- Spaces a belt-slack microswitch 10 mm off a hoist's side plate, and lets its angle be set.
- Datum: the pivot screw's axis, (0, 0), in the side plate's face.
- The side plate has M3 threads at (0, 0) and (20, −12).
- Switch: 10 mm thick, its body from (−3, −3) to (25, 13), with 3.1 mm holes at (0, 0) and (22, 10). Its lever roller sits at (33, 17.6) and needs about 1.5 mm of setting in all.
- The setting must be possible with the switch in place.
- A drum flange of 45 mm radius turns about (−49.5, −20); a belt roller of 15 mm radius about (47, 7).
- The belt runs over the switch from the drum's top to that roller's top, and reaches to 5 mm from the side plate. With the drum at its emptiest, its underside is down to y = 16.5 at x = 0 and 18.6 at x = 28.
- Lever force: a few newtons. Cleanroom.
- 600 a year.

Switch and pad swing together about the pivot screw, which passes through both into the side plate. The switch's other screw holds in an M3 thread in the pad, so the pair stays rigid while it is set.

The locking screw goes through a short slot at (20, −12). That is outside the switch's body, so a key reaches it. Its 1.2 mm of travel either way, 23.3 mm from the pivot, moves the lever roller by 37.4/23.3 × 1.2 = 1.9 mm.

The pad is a 32 × 33 mm block, 10 mm thick, milled from acetal plate. Forces are small, and the thickness gives the thread enough length. Its corner by the drum, at (−4, −19), is cut off by 10 × 10 mm. Whole, it would stand only 0.6 mm from the drum flange at the middle setting and touch it after 0.8 of the slot's 1.2 mm. Nothing would then stop a fitter from swinging it into the turning flange, where it would shed acetal into the cleanroom. The cut leaves 1.6 mm even at the slot's end, so all of the travel can be used. On the other side 4 mm remain to the belt roller.

The top edge lies at y = 14. With the edge 2 mm higher, the belt would pass less than 0.4 mm above it when the drum is at its emptiest. At y = 14 over 2 mm remain there at any setting, and 2.5 mm of wall above the pad's thread.

The part in build123d (millimetres):

```python
"""Switch pad. The pivot screw's axis is at (-11, 3), and z = 0 at mid-thickness: either face may lie on the side plate."""

from math import atan2, cos, degrees, hypot, radians, sin
from build123d import *

def both(size):
    return (-size, size)


def polar(radius, angle, about=(0, 0)):
    return (about[0] + radius * cos(radians(angle)), about[1] + radius * sin(radians(angle)))


def heading(start, end):
    return degrees(atan2(end[1] - start[1], end[0] - start[0]))


CLEAR = {3: 3.4, 4: 4.5, 5: 5.5, 6: 6.6}
CHEEK_X = 111
BELT_X = 96
SLACK_W = 10
SLACK_HOLES = [(-11, 3), (11, 13)]
SLACK_SLOT, SLACK_SET = (9, -9), 1.2  # each switch is set by swinging it about its first hole
UP = (0, 0, 1)
FAR = (0, 1, 0)
AHEAD = (1, 0, 0)
ADD, CUT, CENTRE = Mode.ADD, Mode.SUBTRACT, [(0, 0)]


def outline(points):
    """A polygon; a third number rounds that corner."""
    with BuildSketch() as sketch:
        Polygon(*[p[:2] for p in points], align=None)
        for u, v, radius in (p for p in points if len(p) > 2 and p[2]):
            fillet(min(sketch.vertices(), key=lambda c: hypot(c.X - u, c.Y - v)), radius)
    return sketch.sketch


def discs(diameter, points):
    with BuildSketch() as sketch:
        with Locations(*points):
            Circle(diameter / 2)
    return sketch.sketch


def slot(start, end, width):
    with BuildSketch() as sketch:
        with Locations(((start[0] + end[0]) / 2, (start[1] + end[1]) / 2)):
            SlotCenterToCenter(hypot(end[0] - start[0], end[1] - start[1]), width, rotation=heading(start, end))
    return sketch.sketch


def across(axis, at):
    return {"X": Plane.YZ.offset(at), "Y": Plane.XZ.offset(-at), "Z": Plane.XY.offset(at)}[axis]


def pad(sketch, start, end, axis="Z", mode=ADD):
    """Extrudes a sketch between two places on an axis."""
    extrude(across(axis, min(start, end)) * sketch, abs(end - start), dir={"X": AHEAD, "Y": FAR, "Z": UP}[axis], mode=mode)


def pocket(sketch, start, end, axis="Z"):
    pad(sketch, start, end, axis, CUT)


def drill(diameter, start, end, points=CENTRE, axis="Z"):
    pocket(discs(diameter, points), start, end, axis)


def setting_slot(pivot, hole):
    return slot(*[polar(SLACK_SET, heading(pivot, hole) + angle, hole) for angle in both(90)], CLEAR[3])


thickness = CHEEK_X - BELT_X - SLACK_W / 2
with BuildPart() as part:
    # At every setting the cut corner clears the drum's flange, and the top edge the belt
    pad(outline([(-15, -6, 2), (-5, -16, 2), (17, -16, 2), (17, 17, 2), (-15, 17, 2)]), *both(thickness / 2))
    drill(CLEAR[3], *both(thickness / 2), SLACK_HOLES[:1])
    drill(3, *both(thickness / 2), SLACK_HOLES[1:])
    pocket(setting_slot(SLACK_HOLES[0], SLACK_SLOT), *both(thickness / 2))

result = part.part
```
